- A level screw conveyor drops grain or sand through two spouts into bins under the floor. This part is the face to which the site's chute is joined.
- Spout: four 3 mm walls round a clear opening of 345 mm across and 500 mm along the conveyor. They end 60 mm above the floor.
- Floor opening: 550 mm across and 700 mm along. It may lie 20 mm out of place, and the spout itself stands 9 mm off the nominal centre along the run. The part must stay within the opening's outline.
- Chutes differ from site to site; fitters match them on the spot.
- Material must fall through without meeting a ledge.
- Dusty hall, -10 to +40 °C, sand at up to 60 °C.
- 240 are needed a year.

Since the chutes are matched on site, the flange is left undrilled. Holes made in the shop would fix a pattern that a displaced floor opening could not follow. The fitters drill flange and chute together.

It is a plain frame, laser-cut from 6 mm S235 plate, welded under the spout and painted with it. The inside is 345 x 500 mm, flush with the inner faces of the walls, so nothing lies in the stream.

The outside is 460 x 620 mm. Beyond the 3 mm walls this leaves a rim of 54.5 mm at the sides and 57 mm at the ends for bolts.

The length is also checked against the floor: half the opening is 350 mm and half the flange 310 mm. With 20 mm and 9 mm of error, 11 mm remains. Across the run, 45 mm a side shrinks to 25 mm.

CAD program (CadQuery, mm):

```python
"""Spout flange. Plain: it is drilled together with the plant's chute."""

import cadquery as cq

PLATE = 6
CORNER_R = 3
SCREW_D = 315
SCREW_CLEARANCE = 15
TROUGH_R = SCREW_D / 2 + SCREW_CLEARANCE
SPOUT_L = 500
SPOUT_FLANGE_W, SPOUT_FLANGE_L = 460, 620

result = (
    cq.Workplane("XY")
    .rect(SPOUT_FLANGE_W, SPOUT_FLANGE_L)
    .extrude(PLATE)
    .edges("|Z")
    .fillet(CORNER_R)
    .cut(cq.Workplane("XY").rect(2 * TROUGH_R, SPOUT_L).extrude(PLATE))
)
```
